- A long tension spring balances a robot's arm. Inside it, a rod slides in this tube, which keeps the spring from sagging and whipping and holds it in line if the wire breaks.
- Datum: the centre of the lower pin, measured along the spring.
- The lower eye has a blind bore of 23 mm, from 44 to 68 mm.
- The rod is 16 mm across. Its tip moves between 116 and 316 mm as the arm swings.
- The rod runs in a plain bush, 16 × 18 × 20 mm, which this tube must hold at its open end.
- The upper eye comes as close as 432 mm.
- The spring's coils are 58 mm across inside, and 40 mm near the ends.
- Load: the spring's own weight, about 36 N.
- Open air with paint mist.
- Number needed: 300 a year.

Almost nothing loads this tube, so plain drawn S235 tube, 25 × 17 mm, will do. The spring's weight bends it with about 36 × 0.6 / 8 = 2.7 N m, or 2 MPa. Only the ends are turned.

One end is turned down to a 23 mm spigot with 0.03 mm of play, for bonding into the eye. The shoulder behind it sets the depth. The other end is bored to 18 mm for 20 mm, as the bush's seat.

The tube ends 394 mm from the pin. With the spring at its longest, 78 mm of rod is still inside. At its shortest, 38 mm remains to the upper eye.

The eye closes the lower end, so the rod would pump air. A 3 mm hole at 78 mm vents it, and the rod's tip never reaches that far. The tube is blackened against rust.

The part in CadQuery (millimetres):

```python
"""Guide tube. z = 0 lies on the floor of the lower eye's bore, 44 mm from the lower pin's centre, and z points to the upper eye."""

import cadquery as cq

LEAD_IN = 0.8
PLAY = 0.03  # off the shaft, in a pilot or a bonded seat
GUIDE_TUBE = (25, 17, 350)
GUIDE_BUSH = (16, 18, 20)
TUBE_SPIGOT = 23
TUBE_SEAT = 24
VENT_D = 3


def guide_tube_profile():
    outer, inner, length, bush = GUIDE_TUBE[0] / 2, GUIDE_TUBE[1] / 2, GUIDE_TUBE[2], GUIDE_BUSH[1] / 2
    spigot = (TUBE_SPIGOT - PLAY) / 2
    return ([(spigot - LEAD_IN, 1), (spigot, 1 + LEAD_IN), (spigot, TUBE_SEAT), (outer, TUBE_SEAT), (outer, length - LEAD_IN), (outer - LEAD_IN, length)],
            [(inner, 1), (inner, length - GUIDE_BUSH[2]), (bush, length - GUIDE_BUSH[2]), (bush, length - 0.5), (bush + 0.5, length)])


outside, bore = guide_tube_profile()
tube = cq.Workplane("XZ").polyline([*outside, *bore[::-1]]).close().revolve(360, (0, 0, 0), (0, 1, 0))

# lets the rod pump no air
vent = cq.Workplane("YZ", origin=(0, 0, TUBE_SEAT + 10)).circle(VENT_D / 2).extrude(GUIDE_TUBE[0])

result = tube.cut(vent)
```
